Background: each driven wheel of a 61 kg robot hangs on a short axle outside two bearings, and a gearmotor turns it through a coupling. Positions in mm, outward from the robot's centre plane.

- Coupling hub, bore 10, from 115 to 124, with an M4 set screw at 119.5.
- Two 6001 bearings, bore 12 and 8 wide, at 129 to 137 and 149 to 157. The inner rings turn with the load's direction fixed, so they must not creep.
- Wheel hub, bore 12, from 157 to 187, with a 4 mm keyway to DIN 6885. It must come off from outside with one screw.
- Torque 4.4 N m at peak, in both directions.
- Wheel load up to 300 N at 170.
- Wet floors; 400 a year.

Bending is greatest at the outer bearing: 300 N × 17 mm = 5.1 N m, or 30 MPa in a 12 mm shaft. The 10 mm end sees about 22 MPa in torsion, and a little more at its flat. C45 has plenty in hand for both, and it stands up to the key and set screw better than mild steel.

A 15 mm collar between the bearings gives each inner ring a shoulder. The seats are 12.01 mm, a light press fit that stops creep, while the wheel's end is 11.97 mm so the hub slides off.

The keyway takes a 4 × 4 × 16 key, centred under the tyre. At 4.4 N m it carries 733 N. The shaft ends at 186.5 mm, half a millimetre inside the hub, so an end washer on an M5 screw clamps the wheel and not the shaft.

A shallow flat at the inner end takes the set screw. Turning from both ends is followed by one milling set-up, then blackening.

CAD program (build123d, mm):

```python
"""Axle."""

from build123d import *

SHAFT_D = 10
SHAFT_FLAT = 4.5
COUPLING_Y = 96
COUPLING_L = 28
COUPLING_HUB = 9
AXLE_D = 12
LAND_D = 15
BEARING_W = 8
BEARING_Y = (129, 149)
BEARING_SEAT_D = 12.01
AXLE_START, AXLE_END, KEY_Y, KEY_L, KEY_W = COUPLING_Y + COUPLING_L - COUPLING_HUB, 186.5, 170, 16, 4  # key to DIN 6885
HOUSING_START = 127
DOWN = (Align.CENTER, Align.CENTER, Align.MAX)


def turned(points):
    """A half section about z, from radii and heights."""
    with BuildSketch(Plane.XZ) as sketch:
        Polygon(*points, align=None)
    return sketch.sketch


def axle_sections():
    """From each end up to the land between the bearings; z counts from the robot's middle."""
    r, seat_r, land, (inner, outer) = AXLE_D / 2, BEARING_SEAT_D / 2, LAND_D / 2, BEARING_Y
    return ([(SHAFT_D / 2 - 0.5, AXLE_START), (SHAFT_D / 2 - 0.01, AXLE_START + 0.5), (SHAFT_D / 2 - 0.01, HOUSING_START), (r - 0.5, HOUSING_START), (seat_r, HOUSING_START + 0.5),
             (seat_r, inner + BEARING_W), (land, inner + BEARING_W)],
            [(r - 0.5, AXLE_END), (r - 0.015, AXLE_END - 0.5), (r - 0.015, outer + BEARING_W + 0.5), (seat_r, outer + BEARING_W), (seat_r, outer), (land, outer)])


AXLE_FLAT_END, AXLE_THREAD, KEY_DEPTH = 124, 13, 2.5

inner, outer = axle_sections()
with BuildPart() as part:
    revolve(turned([(0, AXLE_START), *inner, *outer[::-1], (0, AXLE_END)]), Axis.Z)
    with Locations((SHAFT_FLAT, 0, AXLE_FLAT_END)):
        Box(5, 20, 20, align=(Align.MIN, Align.CENTER, Align.MAX), mode=Mode.SUBTRACT)
    with BuildSketch(Plane.YZ.offset(AXLE_D / 2 - KEY_DEPTH)):
        with Locations((0, KEY_Y)):
            SlotOverall(KEY_L, KEY_W, rotation=90)
    extrude(amount=5, mode=Mode.SUBTRACT)
    with Locations((0, 0, AXLE_END)):
        Cylinder(2.5, AXLE_THREAD, align=DOWN, mode=Mode.SUBTRACT)

result = part.part
```
